- Closes the air brake on the tilt axis of a rotary table, guides its pistons and keeps the housing's oil in.
- Datum: the floor of a housing recess, 187.5 mm wide and 17.5 mm deep. Nothing may stand out of the recess. Inward, a 162 mm bore is free for 22.5 mm.
- On a 175 mm circle: eight M6 threads, the first at 22.5 degrees, and the air outlet at 0 degrees, sealed by a 5 x 1.5 O-ring let into the housing's face.
- A 60 mm spindle runs through, with a 60 x 75 x 8 lip seal and outside it a 5 mm flinger.
- Inward from the datum: rear piston, 147.9 mm, at 0 to 6.5 mm, with a hollow stem, 79.9 mm outside and 72 mm inside, that leads the air through the partition and pushes the front piston; fixed partition, 151.9 mm, at 8.5 to 15 mm; front piston, 151.9 mm with a 70.1 mm bore, from 15.5 mm. The pistons move 0.9 mm.
- The space behind the partition must breathe.
- Up to 7 bar on 265 cm² in all.
- 300 a year.

Every working surface is round about one axis, so the part is turned from C45 and the bores are finished finely for sliding O-rings.

The bore steps from 148 to 152 mm at 8.5 mm. The partition rests on this step, and air holds it there without screws. A 70 mm hub guides the front piston and keeps the air away from the spindle.

At 7 bar the air pushes the cylinder out with 0.7 x 26,500 = 18.5 kN, or 2.3 kN for each M6 screw. The 17.5 mm flange fills the recess. Slots open to the rim leave 5 mm under the screw heads, so the heads stay sunk. The barrel's thinnest wall, about 4.4 mm, sees only 0.7 x 76 / 4.4 = 12 MPa.

Air enters through a gallery drilled from the rim and plugged there. Four 2 mm vents open between rear piston and partition, so no trapped air resists the stroke. Two M6 threads take jacking screws, since the sealed spigot will not pull out by hand.

The model, in build123d:

```python
"""Tilt brake cylinder."""

from collections import namedtuple
from types import SimpleNamespace
from build123d import *

X = Vector(1, 0, 0)
Y = Vector(0, 1, 0)
FLIP = Rot(180, 0, 0)
ABOVE, BELOW = (Align.CENTER, Align.CENTER, Align.MIN), (Align.CENTER, Align.CENTER, Align.MAX)
PITCH = {3: 0.5, 4: 0.7, 5: 0.8, 6: 1, 8: 1.25, 10: 1.5, 12: 1.75}
CLEAR = {3: 3.4, 4: 4.5, 5: 5.5, 6: 6.6, 8: 9, 10: 11, 12: 13.5}
G18, G14, G12, G34 = 9.728, 13.157, 20.955, 26.441  # pipe threads G1/8, G1/4, G1/2, G3/4
PITCH |= {G18: 0.907, G14: 1.337, G12: 1.814, G34: 1.814}
SLIDE = 0.1
GROOVE_W = 2.7
GROOVE_H = 1.55
SEAL_LEAD = 0.7
WHEEL_X = 77.5
POSE = 45
HOUSING_W = 138
MOTOR_PLATE_Y = 130
MODULE = 2.5
WORM_D = 30
WHEEL_W = 18
GEAR_MODULE = 1.25
GEAR_TEETH = 60
SHELF = 32
NOSE_T = 16
FLOOR = -60
STEP_H = 8.5
BARREL_H = 22
SPRINGS = 12
Holes = namedtuple("Holes", "kind places d depth pitch", defaults=[0])


def level(z):
    return Pos(0, 0, z)


def turn(angle):
    return Rot(0, 0, angle)


def ring(on, circle, count, start=0):
    return [on * turn(start + 360 * k / count) * Pos(circle / 2, 0) for k in range(count)]


def facing(way, *points):
    return [Plane(p, z_dir=way).location for p in points]


def lifted(places, by, flip=False):
    return [p * level(by) * (FLIP if flip else Pos()) for p in places]


def drilled(places, d, depth):
    return Holes("drill", places, d, depth)


def gallery(places, d, depth):
    """A way for air or oil; it ends in the drill's point."""
    return Holes("gallery", places, d, depth)


def tapped(places, d, depth, pitch=None):
    return Holes("tap", places, d, depth, pitch or PITCH[d])


def tap_drill(h):
    """Diameter and depth of the hole under a thread."""
    return round((h.d - h.pitch) * 20) / 20, h.depth + 2 * h.pitch


def cut(holes):
    for h in holes:
        with Locations(h.places):
            Cylinder(h.d / 2, h.depth, align=BELOW, mode=Mode.SUBTRACT)
            if h.kind == "tap":
                core, depth = tap_drill(h)
                Cylinder(core / 2, depth, align=BELOW, mode=Mode.SUBTRACT)
            if h.kind == "chamfer":
                Cone(h.d / 2, h.d / 2 + h.depth, h.depth, align=BELOW, mode=Mode.SUBTRACT)
        if h.kind == "gallery":
            with Locations(lifted(h.places, -h.depth, flip=True)):
                Cone(h.d / 2, 0, 0.3 * h.d, align=ABOVE, mode=Mode.SUBTRACT)


def turned(*points):
    """Revolves the outline (r, z) about z; a third number chamfers that corner."""
    with BuildSketch() as outline:
        Polygon([p[:2] for p in points])
        for r, z, size in (p for p in points if len(p) == 3):
            chamfer(outline.vertices().sort_by_distance((r, z, 0))[0], size)
    revolve(Plane.XZ * outline.sketch, Axis.Z)


def groove(r, z, deep=GROOVE_H, inward=True):
    """An O-ring groove about z: rising on an outside face, falling in a bore."""
    s = 1 if inward else -1
    return (r, z - s * GROOVE_W / 2), (r - s * deep, z - s * GROOVE_W / 2), (r - s * deep, z + s * GROOVE_W / 2), (r, z + s * GROOVE_W / 2)


def drive(**sizes):
    """One axis: its sizes, and the places that follow from them."""
    a = SimpleNamespace(**sizes)
    a.top = SHELF + a.bearing[2] + NOSE_T
    a.end = FLOOR - a.cover_t
    a.worm = Plane((0, -(MODULE * a.teeth + WORM_D) / 2, 0), x_dir=Y, z_dir=X).location
    a.thrust = a.worm * level(a.shoulder) * (FLIP if a.shoulder < 0 else Pos())
    a.motor_axis = a.worm * turn(a.motor_angle) * Pos(GEAR_MODULE * (GEAR_TEETH + a.pinion) / 2, 0)
    a.motor = a.motor_axis * level(a.motor_at)
    a.worm_phase = turn(-a.pose * a.teeth)
    a.pinion_phase = turn(180 + (180 + (a.motor_angle + a.pose * a.teeth) * GEAR_TEETH) / a.pinion)
    a.outer_screws = ring(level(SHELF), a.outer_pcd, a.bolts, a.bolt_start)
    a.inner_screws = ring(level(a.top), a.inner_pcd, a.bolts, a.bolt_start)
    a.wheel_screws = ring(Pos(), a.wheel_pcd, a.bolts)
    a.wheel_pins = ring(level(WHEEL_W / 2), a.wheel_pcd, 2, 180 / a.bolts)
    a.retainer_screws = ring(Pos(), a.retainer - 10, 6, 15)
    a.cover_screws = ring(FLIP, a.cover_pcd, 8, 22.5)
    a.motor_screws = ring(a.motor, a.motor_pcd, 4, 45)
    a.plate_screws = ring(Pos(), a.barrel - 13, 4, a.plate_start)
    a.springs = [place for angle in (35, 45, 55) for place in ring(Pos(), a.barrel - 13, SPRINGS // 3, a.plate_start + angle)]
    return a


TILT = drive(teeth=48, pinion=32, pose=POSE, bearing=(80, 165, 22), race=124, inner_pcd=97, outer_pcd=148, bolts=10, bolt_start=0, nose=110, land=108, spigot=60,
             face=HOUSING_W - WHEEL_X, retainer=186, tail=60, bore=52, tail_seal=(60, 75, 8), wheel_pcd=70, throat=128, barrel=162, piston=152, hub=70, plate_start=45,
             cover=187, cover_t=WHEEL_X + FLOOR, cover_pcd=175, shoulder=-54.5, needle_at=56, gear_at=92,
             motor_angle=0, motor_at=MOTOR_PLATE_Y, motor_w=80, motor_l=153, motor_flange=8, motor_pcd=90, motor_m=6, motor_spigot=70, shaft=19, shaft_l=35, keyway=2.8)
COVER_GRIP, NOTCH_W = 5, 11


def air_plug(a):
    return facing(X, (a.cover / 2, 0, -5.5))


def cylinder_holes(a):
    inlet = a.piston / 2 - 12
    return [drilled(lifted(a.cover_screws, COVER_GRIP), CLEAR[6], COVER_GRIP), drilled([Pos(a.cover_pcd / 2, 0), Pos(inlet, 0)], 3, 5.5),
            gallery(air_plug(a), 3.3, a.cover / 2 - inlet + 2), tapped(air_plug(a), 4, 5.2), tapped(ring(Pos(), a.cover_pcd, 2, 90), 6, a.cover_t)]  # the last are for jacking screws


def cylinder_blank(a):
    spigot, seal = (a.barrel - SLIDE) / 2, a.tail_seal[1] / 2
    with BuildPart() as blank:
        turned((seal, -a.cover_t, 0.5), (a.cover / 2, -a.cover_t, 0.5), (a.cover / 2, 0), (spigot, 0), *groove(spigot, 2.8), (spigot, 5.5), (spigot - 0.5, 6.5), (spigot - 0.5, BARREL_H),
               (a.tail / 2 + 1, BARREL_H), (a.tail / 2 + 1, -4), (seal, -4))
    return blank.part


def vent_holes(a):
    return drilled([turn(angle) * facing(X, (a.barrel / 2, 0, STEP_H - 1.5))[0] for angle in range(45, 360, 90)], 2, (a.barrel - a.piston) / 2 + 3)


a = TILT

with BuildPart() as cylinder:
    add(cylinder_blank(a))
    for bore, floor in ((a.piston - 4, 0), (a.piston, STEP_H)):
        with BuildSketch(Plane.XY.offset(floor)):
            Circle(bore / 2)
            Circle(a.hub / 2, mode=Mode.SUBTRACT)
        extrude(amount=BARREL_H, mode=Mode.SUBTRACT)
    for size, z in ((a.piston, BARREL_H), (a.piston - 4, STEP_H), (a.hub, BARREL_H)):
        chamfer(cylinder.edges().sort_by_distance((0, size / 2, z))[0], SEAL_LEAD)
    with BuildSketch(Plane.XY.offset(-COVER_GRIP)):
        with PolarLocations(a.cover_pcd / 2 + 5, 8, 22.5):
            SlotCenterToCenter(10, NOTCH_W)
    extrude(amount=-a.cover_t, mode=Mode.SUBTRACT)
    cut([*cylinder_holes(a), vent_holes(a)])

result = cylinder.part
```
